Between a robot's tool flange and the beam of its gripper we need a rigid, repeatable mount. Datum is the centre of the flange's face, x pointing out of it, z up.

The flange follows ISO 9409-1-40-4-M6: four M6 threads on a 40 mm circle at 45°, a 6 mm dowel at the top of that circle, and a centring bore 25 H7, 6 mm deep.

The beam's top face is level, at z = -38 mm, and the beam, which runs crosswise, is turned by 15° clockwise as seen from above. Its four M6 threads form a rectangle, 22 mm across the beam and 28 mm along it, round the point x = 43.3, y = -5.2 mm. Two 6 mm dowels lie 42 mm apart through the same point, along the beam.

The worst moment is 96 N m, when the wrist brakes hard. A changed gripper must return to within a few hundredths. 1,000 a year.

Flange and beam stand at right angles, so the mount is an angle bracket. I mill it from one sawn block of 6061-T6: a welded angle would distort, and the pin holes must keep their places within 0.02 mm.

Both legs are 14 mm thick and 64 mm wide. At the corner 96 N m gives 96,000 / (64 × 14² / 6) = 46 MPa. Across a pair of flange screw holes it is about 58 MPa, still low for this alloy.

A spigot of 24.96 mm, 4 mm long, centres the mount in the flange's bore, and one reamed 6 mm hole clocks it. The foot reaches 68 mm out. That holds the whole turned pattern, with 3.5 mm of metal beside the outermost dowel.

The 15° lies in the hole pattern alone, so the block itself stays square and easy to clamp. The lower flange screws' heads clear the foot by almost 5 mm.

The model, in FreeCAD:

```python
"""Gripper mount. An angle from the tool flange to the beam, which stands askew to the flange"""

import math
import FreeCAD as App
import Part
from FreeCAD import Vector

FRONT, BACK = Vector(1, 0, 0), Vector(-1, 0, 0)
LEFT = Vector(0, 1, 0)
UP = Vector(0, 0, 1)
CLEAR = {3: 3.4, 4: 4.5, 5: 5.5, 6: 6.6, 8: 9, 10: 11, 12: 13.5, 16: 18}
LEAD = 0.5  # lead-in chamfer of seats and spigots
SLIP = 0.04  # play of a spigot in its seat


def holes(face, spots, d, depth):
    """Like holes at spots of a face."""
    return [
        Part.makeCylinder(d / 2, depth, Vector(u, v, -depth)).transformed(face.toMatrix())
        for u, v in spots
    ]


def ring(circle, count, start=0):
    turns = [math.radians(start + 360 * k / count) for k in range(count)]
    return [(circle / 2 * math.cos(a), circle / 2 * math.sin(a)) for a in turns]


def grid(us, vs):
    return [(u, v) for u in us for v in vs]


FLANGE_BORE = 25
TOOL_TAPS = ring(40, 4, 45)
TOOL_DOWEL = ring(40, 1, 90)
GRIPPER_YAW, GRIPPER_X = -15, 24
BEAM_TOP = -38
BEAM_X = 20
MOUNT_LENGTH, MOUNT_HALF, MOUNT_T, MOUNT_TOP, MOUNT_SPIGOT = 68, 32, 14, 30, 4
BEAM_SPOTS = grid((BEAM_X - 11, BEAM_X + 11), (-14, 14))
BEAM_PINS = grid((BEAM_X,), (-21, 21))

foot = BEAM_TOP + MOUNT_T
wall_face = App.Placement(Vector(MOUNT_T, 0, 0), App.Rotation(LEFT, UP, FRONT))
foot_face = App.Placement(Vector(GRIPPER_X, 0, foot), App.Rotation(UP, GRIPPER_YAW))

MOUNT_HOLES = holes(wall_face, TOOL_TAPS, CLEAR[6], MOUNT_T)
MOUNT_DOWEL = holes(wall_face, TOOL_DOWEL, 6, MOUNT_T)
MOUNT_FOOT = holes(foot_face, BEAM_SPOTS, CLEAR[6], MOUNT_T)
MOUNT_PINS = holes(foot_face, BEAM_PINS, 6, MOUNT_T)

corners = [
    (0, BEAM_TOP),
    (MOUNT_LENGTH, BEAM_TOP),
    (MOUNT_LENGTH, foot),
    (MOUNT_T, foot),
    (MOUNT_T, MOUNT_TOP),
    (0, MOUNT_TOP),
    (0, BEAM_TOP),
]
profile = Part.makePolygon([Vector(x, -MOUNT_HALF, z) for x, z in corners])
part = Part.Face(profile).extrude(Vector(0, 2 * MOUNT_HALF, 0))

spigot = (FLANGE_BORE - SLIP) / 2
part = part.multiFuse([
    Part.makeCylinder(spigot, MOUNT_SPIGOT - LEAD, Vector(0, 0, 0), BACK),
    Part.makeCone(spigot, spigot - LEAD, LEAD, Vector(LEAD - MOUNT_SPIGOT, 0, 0), BACK),
]).removeSplitter()

part = part.cut(MOUNT_HOLES + MOUNT_DOWEL + MOUNT_FOOT + MOUNT_PINS)

result = part.removeSplitter()
Part.show(result)
```
